- The pressure tube of a double-acting air cylinder that pushes glue from a cartridge.
- Datum: the lower seat.
- Below: a holder with an external M36 × 1 thread that ends 7 mm up. An O-ring, 34 × 1.5 mm, lies at the thread's root in the first 2 mm.
- Above: a cap with an internal M40 × 1 thread, seated 104 mm up. Its O-ring, 33 × 1.5 mm, presses on the tube's end face.
- Inside: a 32 mm piston with one O-ring of 2.5 mm cord. The ring's middle travels from 11.2 to 101.2 mm up, and it must go in without being cut.
- Outside: a split clamp with a 40 mm bore, 16 mm wide.
- Air: 7 bar on either side of the piston. Up to 750 N pulls on the threads.
- 300 a year.

The piston's ring decides the inside. It needs 90 mm of travel plus its own 2.5 mm, so the 32 mm bore is parallel for 92.5 mm. At each end a 20° cone, 1.5 mm long, opens to 33.1 mm and squeezes the ring in gently. The upper mouth still leaves a face for the cap's O-ring.

I turn it from 6061 tube and fine bore it, then anodise it so that the ring runs on a hard surface. Tumbling rounds the edges of the cones.

The outside stays 40 mm, the clamp's size, and carries 14 mm of M40 × 1 thread at the top. The wall is 4 mm over the stroke. It is thinnest at the lower seal, where a 36.9 mm seat leaves 1.55 mm: 0.7 × 18.45 / 1.55 = 8.3 MPa at 7 bar, which is low for this alloy.

The part in CadQuery (millimetres):

```python
"""Glue barrel."""

import math
import cadquery as cq

FINE = 1  # pitch of every fine thread
BORE = 32
BARREL_D = 40
BARREL_L = 104
BARREL_Z = 38
HOLDER_THREAD = 36
HOLDER_TOP = 45
BARREL_OUT = [(BARREL_D - 0.6, 0), (BARREL_D, 0.3), (BARREL_D, BARREL_L - 0.8), (BARREL_D - 1.6, BARREL_L)]
BARREL_SEAL = (36.9, 2.2)
BARREL_NUT_L = HOLDER_TOP - BARREL_Z
SEAL_LEAD_IN, SEAL_LEAD_ANGLE, BORE_Z = 1.5, 20, 8.5  # both ends of the bore lead the piston's O-ring in, ISO 3601-2
BORE_MOUTH = BORE + 2 * SEAL_LEAD_IN * math.tan(math.radians(SEAL_LEAD_ANGLE))
BARREL_IN = [(37.5, 0), (BARREL_SEAL[0], 0.5), BARREL_SEAL, (HOLDER_THREAD, BARREL_SEAL[1]), (HOLDER_THREAD, BARREL_NUT_L), (HOLDER_THREAD - FINE, BARREL_NUT_L),
             (HOLDER_THREAD - FINE, BORE_Z), (BORE_MOUTH, BORE_Z), (BORE, BORE_Z + SEAL_LEAD_IN), (BORE, BARREL_L - SEAL_LEAD_IN), (BORE_MOUTH, BARREL_L)]

barrel = (
    cq.Workplane("XZ")
    .polyline([(d / 2, z) for d, z in BARREL_OUT + BARREL_IN[::-1]])
    .close()
    .revolve(360, (0, 0, 0), (0, 1, 0))
)

result = barrel
```
